Between a gripper's piston and its three jaws, 150 times a year, goes one part that turns 30 mm of lift into 30 mm of outward travel and also pulls the jaws back. With its lower end as datum, it seats in the piston's 45 mm register, is held there by an M16 screw and clocked by a 4 mm dowel at 17 mm radius, 45° clockwise from one jaw as seen from above, and slides in a sealed 45 mm bearing; each jaw has a T-slot 28 mm wide with a 16 mm mouth, whose 45° faces lie where radius plus height is 117 and 127 mm in the raised position. The jaws' undersides are then at 42 mm, and at 72 mm when lowered; a plate lies at 83 mm when raised, and the surrounding room, 66 mm across with 32 mm bays to 68 mm radius, has its floor at 61 mm when lowered. It lifts each jaw with up to 10 kN, in grease.

The slides rub under load and the rod runs in a seal, so 16MnCr5 is case-hardened and ground on both. It is turned from bar, and the three slides are milled in one indexed setting.

The rod is 44.96 mm across and 62 mm long. The head above it is 20 mm high: its top ends 1 mm under the plate, and its underside clears the floor by 1 mm. When lowered it still overlaps the jaws by 82 − 72 = 10 mm. Each T-head is 26 mm wide, so 10 kN presses on its slant with 10,000 / (26 × 10) = 38 MPa.

The heads have 1 mm of room at each side and 0.06 mm at each slant, so only the slants guide. Fillets of 6.5 mm join the 64 mm hub to the arms. An M8 thread in the top lets the fitter hold the part while the jaws are brought to it.

CAD program (build123d, mm):

```python
"""Wedge hook."""

from math import radians, sqrt, tan
from build123d import *

JAW_ANGLES = (90, 210, 330)
SWITCH_ANGLE = 45  # where the dowel's hole lies
EDGE, MOUTH = 0.5, 0.3  # broken edges, and chamfers of holes
REAM_STOCK, REAM_ROOM = 0.2, 1.5  # dowel holes are drilled so much smaller and deeper
POINT_ANGLE = 140  # of the drills
PITCH = {3: 0.5, 4: 0.7, 5: 0.8, 8: 1.25, 12: 1.75, 16: 2}
TAP_DRILL = {3: 2.5, 4: 3.3, 5: 4.2, 8: 6.8, 12: 10.2, 16: 14}
HOUSING_H = 115
BORE_H = 48
LEAD_H, LEAD_W = 2, 0.7  # lead-in wherever a seal passes, wider than the seal stands proud
ROD_D, ROD_PLAY = 45, 0.04
JAW_H = 44
JAW_L = 103
JAW_TIP_R = 145
JAW_Z = HOUSING_H + 1 - JAW_H
JAW_R = JAW_TIP_R - JAW_L
SLANT_FRONT, SLANT_PULL, SLANT_PUSH = 23, 33, 43
TEE_W = 26
NECK_W = 14
TEE_ROOT = 0.8
SLANT_PLAY = 0.06
ROD_L, ROD_ROOT, HOOK_H, HUB_D, ARM_R, ARM_FILLET = 62, 0.8, 20, 64, 63.5, 6.5  # the fillets end 2 inside the T-heads, and the slides' tips are blunt
ROD_THREAD, LIFT_THREAD = 34, 12  # M16 for the piston; M8 in the top, to hold the hook by
KEY_R = 17
KEY_D = 4
KEY_DEPTH = 6.5
KEY_PLAY = 0.1
KEY_MOUTH = 0.8
PISTON_H = 36
SEAT_Z = 18
COVER_H = 56
PISTON_Z = COVER_H + BORE_H - PISTON_H
HOOK_Z = PISTON_Z + SEAT_Z
GUIDE_Z = COVER_H + JAW_Z
HOOK_SHIFT = JAW_R + GUIDE_Z - HOOK_Z  # carries a slant from the jaw over to the hook
HOOK_PUSH = HOOK_SHIFT + SLANT_PUSH - SLANT_PLAY
HOOK_PULL = HOOK_SHIFT + SLANT_PULL + SLANT_PLAY
HOOK_BODY = HOOK_SHIFT + SLANT_FRONT - EDGE
FROM_LEFT = (Align.MIN, Align.CENTER)
CUT = Mode.SUBTRACT


def upward(r, angles, z, y=0):
    """Places on a face that looks up."""
    return [Rot(0, 0, a) * Pos(r, y, z) for a in angles]


def downward(r, angles, z, y=0):
    """Places on a face that looks down."""
    return [place * Rot(180, 0, 0) for place in upward(r, angles, z, y)]


def point_length(d):
    return d / 2 / tan(radians(POINT_ANGLE / 2))


def drill_depth(size, thread):
    """A tapped hole is drilled two and a half pitches past its thread."""
    return thread + 2.5 * PITCH[size]


def turned(outline):
    """A solid of revolution about z from (radius, height) corners."""
    with BuildPart() as solid:
        with BuildSketch(Plane.XZ):
            Polygon(*outline, align=None)
        revolve(axis=Axis.Z)
    return solid.part


def hole(*steps, mouth=0, point=True, above=0):
    """A hole that runs down from z = 0 in (diameter, depth) steps, with a chamfer at its mouth and a drill's point."""
    r = steps[0][0] / 2
    outline = [(0, above), (r + mouth + above * bool(mouth), above)]
    top = mouth
    for k, (d, depth) in enumerate(steps):
        outline += [(d / 2, -top), (d / 2, -depth)] if k or mouth else [(d / 2, -depth)]
        top = depth
    return turned(outline + [(0, -top - point * point_length(steps[-1][0]))])


def tapped(size, thread, mouth=0.2, above=0):
    """A blind metric thread."""
    return hole((size, thread), (TAP_DRILL[size], drill_depth(size, thread)), mouth=mouth, above=above)


def reamed(d, depth, tight=0, mouth=MOUTH):
    """A blind dowel hole."""
    return hole((d - tight, depth), (d - REAM_STOCK, depth + REAM_ROOM), mouth=mouth)


def slanted(low, high, top):
    """The band between two faces at 45 degrees (x + z = low, high), from z = 0 to top."""
    return [(low, 0), (high, 0), (high - top, top), (low - top, top)]


def slanted_way(low, high, width, y=0):
    """A passage with round corners between two such faces, across the whole of a jaw or hook."""
    across = Plane(origin=(0, 0, 0), x_dir=(0, 1, 0), z_dir=(1, 0, -1))
    with BuildPart() as way:
        with BuildSketch(across):
            with Locations((y, (low + high) / 2 / sqrt(2))):
                RectangleRounded(width, (high - low) / sqrt(2), TEE_ROOT)
        extrude(amount=JAW_L, both=True)
    return way.part


def hook_plan():
    """The hub and three arms, seen from above."""
    with BuildSketch() as plan:
        Circle(HUB_D / 2)
        with Locations(*upward(0, JAW_ANGLES, 0)):
            Rectangle(ARM_R, TEE_W, align=FROM_LEFT)
        fillet([v for v in plan.vertices() if abs(Vector(v).length - HUB_D / 2) < 0.01], ARM_FILLET)
    return plan.sketch


def slide_cut():
    """What turns an arm into a slanted slide of T section."""
    top = ROD_L + HOOK_H
    with BuildPart() as cut:
        with BuildSketch(Plane.XZ):
            Polygon(*slanted(HOOK_PUSH, HOOK_PUSH + ARM_R, top), align=None)
        extrude(amount=TEE_W, both=True)
        for way in (1, -1):
            add(slanted_way(HOOK_BODY, HOOK_PULL, HUB_D / 2, way * (NECK_W / 2 + HUB_D / 4)))
    return cut.part


rod = (ROD_D - ROD_PLAY) / 2
with BuildPart() as hook:
    with BuildSketch(Plane.XZ):
        Polygon((0, 0), (rod - LEAD_W, 0), (rod, LEAD_H), (rod, ROD_L), (0, ROD_L), align=None)
    revolve(axis=Axis.Z)
    extrude(Plane.XY.offset(ROD_L) * hook_plan(), amount=HOOK_H)
    fillet([e for e in hook.edges().filter_by(GeomType.CIRCLE) if e.is_closed and abs(e.center().Z - ROD_L) < 0.01], ROD_ROOT)
    with Locations(*upward(0, JAW_ANGLES, 0)):
        add(slide_cut(), mode=CUT)
    with Locations(Rot(180, 0, 0)):
        add(tapped(16, ROD_THREAD, mouth=EDGE), mode=CUT)
    with Locations(*downward(KEY_R, [SWITCH_ANGLE], 0)):
        add(reamed(KEY_D + KEY_PLAY, KEY_DEPTH, mouth=KEY_MOUTH), mode=CUT)
    with Locations((0, 0, ROD_L + HOOK_H)):
        add(tapped(8, LIFT_THREAD, mouth=EDGE), mode=CUT)

result = hook.part
```
